When a toy footballer's leg misses the ball, this piece must stop it within about 13 degrees by taking up 0.38 J, every four seconds, with a peak of 3.4 N m. A steel stop arm 9.5 mm wide lands on it with a flat face that lies in a plane through the hip axis, and is usable from 9 to 24.5 mm from that axis; the gearbox wall behind can hold the piece in a pocket whose floor is 24 mm from the resting arm's face and whose mouth is 16 mm from it. The pocket can be shaped to suit and is open to one side along the hip axis, where ribs of the closed gearbox stand 0.2 mm off; 20,000 are needed a year, in a greasy gearbox at room temperature.

At the middle of the arm's face, 17 mm from the axis, 3.4 N m is 200 N and 13 degrees is 3.9 mm. That asks for a soft block, not a hard stop.

I mould it in nitrile rubber of 70 Shore A. It is 15 mm long along the arm and 9.5 mm wide, so 200 N gives 1.4 MPa. The block is 24 mm deep and 16 mm of it stands free. The mean squeeze is then 24%, and 35% at the outer end. Natural rubber of the same hardness would need the same sizes, but grease can swell and soften it, and in this greasy gearbox nothing keeps the grease off the block. Nitrile rubber withstands mineral grease.

The block starts 9.5 mm from the axis, and the arm's face covers all of it.

A rebounding arm could draw a plain block out of its pocket. A foot 3 mm long and 4 mm high at the bottom hooks under the pocket's wall. The section is the same right through, so the piece slides in from the side and leaves a simple mould.

CAD program (OpenSCAD, mm):

```openscad
// Buffer, of nitrile rubber, 70 Shore A: it lies in grease.

$fn = 96;

STOP_SPAN = [-20.3, -10.8];
BUFFER_SPAN = [9.5, 24.5];
BUFFER_L = 24;
BUFFER_FOOT = [3, 4];

// Its foot is caught in the pocket.
module buffer_outline() {
    near = BUFFER_SPAN[0];
    far = BUFFER_SPAN[1];
    toe = BUFFER_FOOT[0];
    heel = BUFFER_FOOT[1];
    polygon([
        [near, 0],
        [far, 0],
        [far, BUFFER_L - heel],
        [far + toe, BUFFER_L - heel],
        [far + toe, BUFFER_L],
        [near, BUFFER_L]
    ]);
}

module buffer() {
    translate([0, 0, STOP_SPAN[0]])
        linear_extrude(height = STOP_SPAN[1] - STOP_SPAN[0])
            buffer_outline();
}

buffer();
```
